This piece carries four 3.175 mm tubes through a solvent bottle's cap and stays still while the cap's collar turns round it. We need 10,000 a year.

Datum: the underside of the collar's ceiling, 2 mm thick with a 34 mm opening.
- Above it: a DIN 471 circlip, 32 × 1.5 (groove 30.3 × 1.6), retains the collar with about 0.3 mm of end play.
- Below it: the collar's thread leaves 42.6 mm. The ceiling presses this piece on to a gasket, 41.5 × 28.5 × 2, over a glass lip 31 to 41 mm across. An O-ring, 26 × 2, seals in the 30 mm neck.
- Tubes: four 1/4-28 nuts with 9.5 mm heads, 4 mm or more apart, press ferrules (base 4.85 mm) on flat floors 6.4 to 8.5 mm down. Full-thread plugs must also reach those floors.

Loads: 300 N from the ceiling; up to 225 N per floor. Solvent vapour; steam at 121 °C.

Solvent vapour and a running fit with the collar point to PTFE. It cannot be injection moulded, so the stepped disc is turned from rod and the ports are drilled and tapped.

The 29.2 mm spigot grows about 0.4 mm in steam and still enters the neck. Its groove, 26.6 mm across and 2.7 mm wide, squeezes the O-ring 15%. The 41.5 mm flange passes the collar's thread and carries 300 N at under 1 MPa. A 33.5 mm journal, 2.3 mm long, gives the collar 0.25 mm of play a side and 0.3 to 0.4 mm endways.

The ports sit on a 21 mm circle: 5.3 mm between nut heads, and 1.15 mm of wall between each 3.3 mm passage and the O-ring's seat. Floors are 8.5 mm down, with a 6.4 mm relief above each so that plugs seat. At 225 N a floor sees 27 MPa and will bed in; nuts must be retightened.

The model, in FreeCAD:

```python
"""Insert. Lip, O-ring seat, gasket seat, flange, journal, circlip groove and boss, with the four ports.

z runs up from the wetted face; the underside of the collar's ceiling is at SHOULDER_Z, 8 mm.
"""

import math

import FreeCAD as App
import Part
from FreeCAD import Vector

CEILING_T = 2
GASKET_T = 2
SPIGOT_D, SPIGOT_CHAMFER = 29.2, 0.5  # enters the 30 bore of a GL45 neck
LIP_T, SEAT_D, SEAT_W = 1.3, 26.6, 2.7  # the O-ring's groove, 68% full in the neck and 79% at 121 C
FLANGE_D, FLANGE_T = 41.5, 2
JOURNAL_D, END_PLAY = 33.5, 0.3  # runs in the collar's opening
BOSS_D, BOSS_CHAMFER, INSERT_H = 32, 0.5, 21
PORTS, PORT_CIRCLE, PORT_ANGLE = 4, 21, -25
PASSAGE_D = 3.3
LEAD_IN_D = 3.6  # mouth of each passage, at the port's floor
UNF_D = 6.35
TAP_DRILL = 5.5
PORT_DEPTH, TAP_DEPTH, PORT_MOUTH_D = 8.5, 7.1, 7  # 1/4-28 flat-bottom port; a tight nut engages 5.1
RELIEF_D, RELIEF_W = 6.4, 2.5  # takes the thread's run-out, so that a plug or vent valve seats on the floor
CLIP_GROOVE_D, CLIP_GROOVE_W = 30.3, 1.6
GASKET_Z = LIP_T + SEAT_W
FLANGE_Z = GASKET_Z + GASKET_T
SHOULDER_Z = FLANGE_Z + FLANGE_T
CLIP_Z = SHOULDER_Z + CEILING_T + END_PLAY
FLOOR_Z = INSERT_H - PORT_DEPTH
PORT_ANGLES = [math.radians(PORT_ANGLE + i * 360 / PORTS) for i in range(PORTS)]
PORT_PLACES = [Vector(PORT_CIRCLE / 2 * math.cos(a), PORT_CIRCLE / 2 * math.sin(a), 0) for a in PORT_ANGLES]

steps = [(SPIGOT_D, 0, LIP_T), (SEAT_D, LIP_T, GASKET_Z), (SPIGOT_D, GASKET_Z, FLANGE_Z), (FLANGE_D, FLANGE_Z, SHOULDER_Z),
         (JOURNAL_D, SHOULDER_Z, CLIP_Z), (CLIP_GROOVE_D, CLIP_Z, CLIP_Z + CLIP_GROOVE_W), (BOSS_D, CLIP_Z + CLIP_GROOVE_W, INSERT_H)]
points = [Vector(0, 0, 0), *[Vector(d / 2, 0, z) for d, *ends in steps for z in ends], Vector(0, 0, INSERT_H)]
profile = Part.Face(Part.makePolygon(points + points[:1]))
body = profile.revolve(Vector(0, 0, 0), Vector(0, 0, 1), 360)
body = body.makeChamfer(SPIGOT_CHAMFER, [e for e in body.Edges if e.CenterOfMass.z < 0.01])
body = body.makeChamfer(BOSS_CHAMFER, [e for e in body.Edges if e.CenterOfMass.z > INSERT_H - 0.01])

# Ports: tube passage and flat floor, then thread and lead-in
passage = Part.makeCylinder(PASSAGE_D / 2, INSERT_H)
bore = Part.makeCylinder(TAP_DRILL / 2, PORT_DEPTH, Vector(0, 0, FLOOR_Z))
thread = Part.makeCylinder(UNF_D / 2, TAP_DEPTH, Vector(0, 0, INSERT_H - TAP_DEPTH))
mouth = Part.makeCone(0, PORT_MOUTH_D / 2, PORT_MOUTH_D / 2, Vector(0, 0, INSERT_H - PORT_MOUTH_D / 2))
# At each floor: the thread's relief, and the passage's lead-in
relief = Part.makeCylinder(RELIEF_D / 2, RELIEF_W, Vector(0, 0, FLOOR_Z))
lead_in = Part.makeCone(0, LEAD_IN_D / 2, LEAD_IN_D / 2, Vector(0, 0, FLOOR_Z - LEAD_IN_D / 2))

port = passage.multiFuse([bore, thread, mouth, relief, lead_in]).removeSplitter()
for place in PORT_PLACES:
    body = body.cut(port.translated(place))

result = body.removeSplitter()
Part.show(result)
```
